The toothed belt of a linear axis turns back at its far end over this pulley, which runs free on a fixed shaft.

Requirements, measured from the pulley's middle plane:
- Belt: AT5, 5 mm pitch, 16 mm wide, half a turn of wrap. Its two runs must lie 22.28 mm apart at the cords.
- Shaft: 6 mm, carried in two cheeks whose inner faces are at ±11.5 mm.
- Bearings: two 696 (6 × 15 × 5 mm). The outer rings turn with the pulley.
- Side guidance: two pressed-on flanges, 18 mm bore, each 2 mm long.
- Radial load up to 722 N, about 430 rpm.
- Nothing may rub on the cheeks.
- 300 pieces a year.

A spacing of 22.28 mm at the cords means 14 teeth of 5 mm pitch. I turn the pulley from drawn AT5 bar in 6061-T6, so the teeth are there already and only the ends and bores are cut.

The toothed part is 17 mm wide, 1 mm more than the belt. At each end a 2 mm seat of 18.04 mm gives the flange 0.04 mm of press. The whole is 21 mm long and leaves 1 mm to each cheek for a spacer.

The outer rings turn relative to the load, so they must not creep. Their seats are bored to 14.988 mm, a light press, and are 5 mm deep. A rib with a 13.4 mm bore stays between them as a stop for both bearings. Over the bearings, 1.5 mm of metal is left at the flange seats and 1.8 mm under the tooth gaps.

The part in FreeCAD (millimetres):

```python
"""Idler pulley."""

import math
import FreeCAD as App
import Part
from FreeCAD import Vector

EDGE = 0.3  # broken edges at the seams
# AT5 belt: high-flex cords, good down to 12 teeth; 7 teeth in mesh carry 395 N
BELT_PITCH, BELT_CORD = 5, 0.61
GROOVE_W, GROOVE_H, GROOVE_FLANK, GROOVE_R = 3.7, 1.25, 25, 0.4
TEETH, WIDTH = 14, 17
PITCH_R = TEETH * BELT_PITCH / 2 / math.pi
PULLEY_OD = round(2 * (PITCH_R - BELT_CORD), 2)
B696 = (6, 15, 5, 8.9)
BORE_GRIP = 0.012
FLANGE_BORE = 18
FLANGE_L = 2
FLANGE_GRIP = 0.04
MAIN_HALF = WIDTH / 2 + FLANGE_L  # over the flanges
IDLER_RIB_D = 13.4
Z = Vector(0, 0, 1)


def turned(profile):
    """Revolves (diameter, z) points about z."""
    points = [Vector(d / 2, 0, z) for d, z in profile]
    return Part.Face(Part.makePolygon(points + points[:1])).revolve(Vector(0, 0, 0), Z, 360)


def bored(d, depth, origin, normal):
    return Part.makeCylinder(d / 2, depth, origin, -normal)


def led_in(d, size, origin, normal):
    return Part.makeCone(d / 2 + size, d / 2, size, origin, -normal)


def groove_points():
    """The right half of one groove, from the root up to the rim."""
    rim = math.sqrt(PULLEY_OD ** 2 - GROOVE_W ** 2) / 2
    root = PULLEY_OD / 2 - GROOVE_H
    flank = math.radians(GROOVE_FLANK)
    corner = GROOVE_W / 2 - math.tan(flank) * (rim - root)
    half_turn = (math.pi / 2 - flank) / 2
    setback = GROOVE_R * math.tan(half_turn)
    x = corner - setback
    return [
        Vector(x, root, 0),
        Vector(x + GROOVE_R * math.sin(half_turn), root + GROOVE_R * (1 - math.cos(half_turn)), 0),
        Vector(corner + setback * math.sin(flank), root + setback * math.cos(flank), 0),
        Vector(GROOVE_W / 2, rim, 0),
    ]


def toothed_rim():
    right = groove_points()
    left = [Vector(-p.x, p.y, 0) for p in right]
    step = 360 / TEETH
    half_step = math.radians(step / 2)
    tip = Vector(PULLEY_OD / 2 * math.sin(half_step), PULLEY_OD / 2 * math.cos(half_step), 0)
    next_groove = App.Rotation(Z, -step).multVec(left[3])
    tooth = [
        Part.LineSegment(left[3], left[2]).toShape(),
        Part.Arc(left[2], left[1], left[0]).toShape(),
        Part.LineSegment(left[0], right[0]).toShape(),
        Part.Arc(right[0], right[1], right[2]).toShape(),
        Part.LineSegment(right[2], right[3]).toShape(),
        Part.Arc(right[3], tip, next_groove).toShape(),
    ]
    edges = [e.rotated(Vector(0, 0, 0), Z, -i * step) for i in range(TEETH) for e in tooth]
    rim = Part.Face(Part.Wire(edges))
    return rim.translated(Vector(0, 0, -WIDTH / 2)).extrude(Vector(0, 0, WIDTH))


def flange_seat(bore, z):
    """The end of a flange's seat at z, from its face outward."""
    seat = bore + FLANGE_GRIP
    return [(seat - 2 * EDGE, z), (seat, z - math.copysign(EDGE, z))]


hub = turned([
    (0, -MAIN_HALF),
    *flange_seat(FLANGE_BORE, -MAIN_HALF),
    *flange_seat(FLANGE_BORE, MAIN_HALF)[::-1],
    (0, MAIN_HALF),
])
pulley = toothed_rim().fuse(hub)
pulley = pulley.cut(Part.makeCylinder(IDLER_RIB_D / 2, 2 * MAIN_HALF + 2, Vector(0, 0, -MAIN_HALF - 1)))
for a in (-1, 1):
    origin, normal = Vector(0, 0, a * MAIN_HALF), Vector(0, 0, a)
    pulley = pulley.cut(bored(B696[1] - BORE_GRIP, B696[2], origin, normal))
    pulley = pulley.cut(led_in(B696[1] - BORE_GRIP, EDGE, origin, normal))

result = pulley.removeSplitter()
Part.show(result)
```
